**Top member of an air inlet louvre**

The louvre sits in the side of a generator container. For transport, sheet covers are screwed to its front. Measure sideways from the louvre's middle and downward from the top of its frame.

- Side members of the frame: 2,636 mm apart, 100 deep from front to back.
- Centre upright: 80 wide and 20 deep, flush with the front. It ends under this rail and is welded to it. The covers' inner edges are screwed to the upright, and the same wind brings up to 1.1 kN to its top end.
- Uppermost blade: its top edge is 64 down, and the rail must stay clear of it.
- Covers: two side by side, each held here by four 6.3 x 19 tapping screws. These sit 20 down, at 190, 516, 842 and 1,168 to either side.
- Load: wind suction of 1 kPa on both covers puts about 140 N on each screw.
- The covers come off at every site and go back on for each move.
- Outdoors, painted. Make 120 a year.

Eight screws must find thread here, move after move, and the frame needs its top corners tied. I chose 100 x 40 mm box section with a 2 mm wall, in S235, sawn to 2,636 mm and drilled. For 120 a year a saw and a drill are enough.

The 100 mm depth matches the side members, so the corners weld up flush at front and back. At 40 mm high the rail stays 24 mm above the top blade, and the screws sit in the middle of its front face.

The holes are 5 mm, for a 6.3 mm screw to cut its own thread in the 2 mm wall. They go through the front wall only, and the hollow behind takes the screw's 19 mm.

Wind is a modest load: 8 x 140 N spread along the rail gives 1,120 x 2,636 / 8 = 0.37 kN m. The centre upright adds up to 1,100 x 2,636 / 4 = 0.72 kN m at mid-length, if the blades take none of it. Together that is 1.09 kN m, or 84 MPa, against a yield of 235 MPa.

CAD program (build123d, mm):

```python
"""Inlet rail. z = 0 is its underside, 40 below the top of the frame, and z points up; the front looks toward -y."""

from build123d import *

def both(half):
    return (-half, half)


def row(first, pitch, count):
    return [first + k * pitch for k in range(count)]


def spread(pitch, count, middle=0):
    return row(middle - pitch * (count - 1) / 2, pitch, count)


CUT = Mode.SUBTRACT
TAPPING_PILOT = 5
INLET_X = (318, 3034)
LOUVRE_BAR = 40
LOUVRE_DEEP = 100
LOUVRE_WALL = 2
INLET_BAY = (INLET_X[1] - INLET_X[0]) / 2
INLET_RAIL_SCREWS = spread(326, 4)


def facing(y):
    """The plane at y; a sketch on it has x and z, and it looks toward -y."""
    return Plane.XZ.offset(-y)


def block(x, y, z, radius=0, axis=Axis.Z, mode=Mode.ADD):
    """A block between the given limits, with its edges along axis rounded."""
    with BuildPart() as feature:
        with Locations((min(x), min(y), min(z))):
            Box(max(x) - min(x), max(y) - min(y), max(z) - min(z), align=Align.MIN)
        if radius:
            fillet(feature.edges().filter_by(axis) if axis else feature.edges(), radius)
    add(feature.part, mode=mode)


def bosses(plane, points, diameter, length, mode=Mode.ADD):
    with BuildSketch(plane) as sketch:
        with Locations(*points):
            Circle(diameter / 2)
    extrude(sketch.sketch, length, dir=plane.z_dir, mode=mode)


def holes(plane, points, diameter, depth):
    bosses(plane, points, diameter, depth, CUT)


def box_tube(x, y, z, wall, axis=None):
    """Rectangular hollow section with corners of twice the wall; it runs along its longest size unless axis is given."""
    axis = axis or (Axis.X, Axis.Y, Axis.Z)[(x, y, z).index(max(x, y, z))]
    dx, dy, dz = (wall * (1 - along) for along in axis.direction)
    with BuildPart() as part:
        block(both(x / 2), both(y / 2), (0, z), 2 * wall, axis)
        block(both(x / 2 - dx), both(y / 2 - dy), (dz, z - dz), wall, axis, CUT)
    return part.part


def make_lower_inlet_rail():
    return box_tube(2 * (INLET_BAY - LOUVRE_BAR), LOUVRE_DEEP, LOUVRE_BAR, LOUVRE_WALL)


with BuildPart() as part:
    add(make_lower_inlet_rail())
    holes(facing(-LOUVRE_DEEP / 2), [(x + bay, LOUVRE_BAR / 2) for x in INLET_RAIL_SCREWS for bay in both(INLET_BAY / 2)], TAPPING_PILOT, -LOUVRE_WALL)

result = part.part
```
